A drone's belly connector looks out through a window in the body's floor, and rain must not get in round it. Design the seal; we need 200 a year.

Datum: the connector's centre, on the floor's inner face. The housing is 28 x 9 mm and comes down through the window with its circuit board, whose underside ends up 6.8 mm above the face. The window is 30 x 11 mm. On one long side an 8 mm wide notch reaches 7 mm from the centre; the plug's latch springs there and stays 0.9 mm below the inner face.

Structural ribs close in on the notch's side: the free width is 34 mm at 8.5 mm from the centre and 44 mm level with it. On the other side a 2.5 mm drain hole, 14 mm from the centre, must stay open. The floor is painted plastic, and the board is seldom taken out.

The seal has to close a 1 mm gap all round a housing that arrives from above, and must not push on the board. Soft closed-cell foam does both; with open cells it would let the rain soak through. It is cut from 2 mm self-adhesive sheet, so it needs no fastening and leaves 4.8 mm free under the board.

The hole is 26.4 x 7.4 mm, 0.8 mm smaller than the housing on each side, so the foam's edge grips the housing as it passes. The outside is 36 x 17 mm. That gives 3 mm of glued land round the window and still 1.5 mm beyond the notch, which the foam roofs over without touching the latch. Rounded corners of 4.7 mm keep it off the ribs, and its far edge ends about 4 mm before the drain hole.

CAD program (CadQuery, mm):

```python
"""Socket seal. The connector's centre is at (0, 48, 0), on the floor's inner face; the notch is toward -Y."""

import cadquery as cq

PAD_T = 2
BELLY_SOCKET = (28, 9, 10)
BELLY_SOCKET_Y = 48


def socket_window(play, depth):
    return (
        cq.Workplane("XY", origin=(0, BELLY_SOCKET_Y, 0))
        .rect(BELLY_SOCKET[0] + 2 * play, BELLY_SOCKET[1] + 2 * play)
        .extrude(depth)
        .edges("|Z")
        .fillet(max(play + 0.7, 0.5))
    )


def make_socket_seal():  # closes the shell round the belly socket
    return socket_window(4, PAD_T).cut(socket_window(-0.8, PAD_T))


result = make_socket_seal()
```
